This part closes the top of a tower of 14 sample boxes, and the whole tower hangs from it when lifted. Datum: centre of the tower, y to the rear, x to the right seen from the front, z = 0 at the part's top face.

- Two handle mounts sit on top and pull up with 225 N together. Each is fixed at nine points: x = 0, ±11.5, ±23 and ±43 at |y| = 45.5, and x = ±43 at |y| = 64.5.
- Four uprights: inner faces at x = ±69.8, joined at z = -9.5. The rear pair also has faces at y = 69.8, with a 1.2 mm inside corner radius.
- The top box, 133 mm wide, slides in below from the front with its top at z = -5.5. Its back must reach y = 69.0.
- A 3 mm rod passes down at x = 0, y = -67.5; the end of its hook enters at x = 25 on the same line.
- Front limit y = -70.6. Service from -196 to +20 °C. 1,500 a year.

Everything hangs from this plate, and it spans between joints on its two sides. It is therefore a channel in 1.5 mm 5052-H32, 6.6 times as stiff as 0.8 mm sheet, with 15 mm side flanges turned down to the uprights. Laser cutting and two brake bends suit 1,500 a year.

The flanges leave 136.6 mm for the box, 1.8 mm a side. There is no rear flange: its inner face would lie at y = 68.3 and stop the box 0.7 mm early. The rear corners are notched 4 mm, which clears the uprights' inside radius.

Two 6 × 3.8 mm slots take the rod and its hook, with 0.4 mm of play fore and aft. The plate is drawn flanges up and fitted upside down, so the hook's slot is cut at x = -25 to end up on the right.

Eighteen spots, 3.5 mm across and 0.1 mm deep on the underside, are the welds of the handle mounts.

CAD program (FreeCAD, mm):

```python
"""Top plate. Fitted upside down, so that the hole for the rod's hook lies to the right."""

import FreeCAD as App
import Part
from FreeCAD import Vector

SIDE = 141.2  # outside, both ways
T = 0.8
TOP_T, TOP_R = 1.5, 1.5  # top plate and keepers are thicker: the whole rack hangs from them
FLANGE = 15  # high enough that the welding electrode has room and no lid rides over it
RELIEF = 1  # the corner notch reaches so far past both bends
CORNER_R = 1.5  # of all blanks
SPOT_D, SPOT_DEPTH = 3.5, 0.1  # dent of a spot weld; until it is welded, an etched ring marks its place
HALF = SIDE / 2
TRAY_HALF = HALF - T  # over the side and rear flanges
PIVOT_Y = 55
ROW_Y, ROW_PITCH, ROW_SPOTS = 9.5, 11.5, 5  # spot welds along the inner foot
END_SPOT_X = 43  # and one at each end of both feet, where the bail pulls
KEEPER_SPOTS = [*[((n - ROW_SPOTS // 2) * ROW_PITCH, ROW_Y) for n in range(ROW_SPOTS)],
                *[(x, y) for x in (-END_SPOT_X, END_SPOT_X) for y in (-ROW_Y, ROW_Y)]]
TOP_SPOTS = [(x, side * (PIVOT_Y - y)) for side in (-1, 1) for x, y in KEEPER_SPOTS]
HOLE_L, HOLE_W, HOLE_WEB = 6, 3.8, 1.2  # oblong along the front edge, clear of the boxes
HOOK_SPAN = 25
ROD_Y = -HALF + HOLE_WEB + HOLE_W / 2
TOP_HOLES_X = [0, -HOOK_SPAN]


def slot(x, y):
    """Cutter for an oblong hole along x."""
    r = HOLE_W / 2
    s = HOLE_L / 2 - r
    wire = Part.Wire([
        Part.LineSegment(Vector(x - s, y - r, 0), Vector(x + s, y - r, 0)).toShape(),
        Part.Arc(Vector(x + s, y - r, 0), Vector(x + s + r, y, 0), Vector(x + s, y + r, 0)).toShape(),
        Part.LineSegment(Vector(x + s, y + r, 0), Vector(x - s, y + r, 0)).toShape(),
        Part.Arc(Vector(x - s, y + r, 0), Vector(x - s - r, y, 0), Vector(x - s, y - r, 0)).toShape(),
    ])
    return Part.Face(wire).extrude(Vector(0, 0, FLANGE))


def tray(thickness, radius, holes_x, rear_flange=True):
    """Open at the front, with flanges on the other sides, and rod holes along the front edge."""
    notch = thickness + radius + RELIEF

    def block(inset, fold_r):
        """Box with rounded folds, inset from the outside of the tray."""
        half = TRAY_HALF - inset
        rear = half if rear_flange else TRAY_HALF
        box = Part.makeBox(2 * half, HALF + rear, FLANGE - inset, Vector(-half, -HALF, inset))
        folds = [e for e in box.Edges
                 if e.CenterOfMass.z < inset + 0.01 and e.CenterOfMass.y > -HALF + 0.01
                 and (rear_flange or e.CenterOfMass.y < rear - 0.01)]
        return box.makeFillet(fold_r, folds)

    part = block(0, thickness + radius).cut(block(thickness, radius))

    for x in (-TRAY_HALF, TRAY_HALF):
        corner = Part.makeBox(2 * notch, 2 * notch, FLANGE, Vector(x - notch, TRAY_HALF - notch, 0))
        upright = [e for e in corner.Edges if abs(e.CenterOfMass.z - FLANGE / 2) < 0.01]
        part = part.cut(corner.makeFillet(RELIEF, upright))
    for x in holes_x:
        part = part.cut(slot(x, ROD_Y))

    flange_ends = [e for e in part.Edges
                   if e.CenterOfMass.z > FLANGE - 0.01 and e.Length < thickness + 0.01]
    return part.makeFillet(CORNER_R, flange_ends)


part = tray(TOP_T, TOP_R, TOP_HOLES_X, rear_flange=False)  # the top box goes as far in as the others
for x, y in TOP_SPOTS:
    part = part.cut(Part.makeCylinder(SPOT_D / 2, SPOT_DEPTH, Vector(x, y, TOP_T - SPOT_DEPTH)))

result = part
Part.show(result)
```
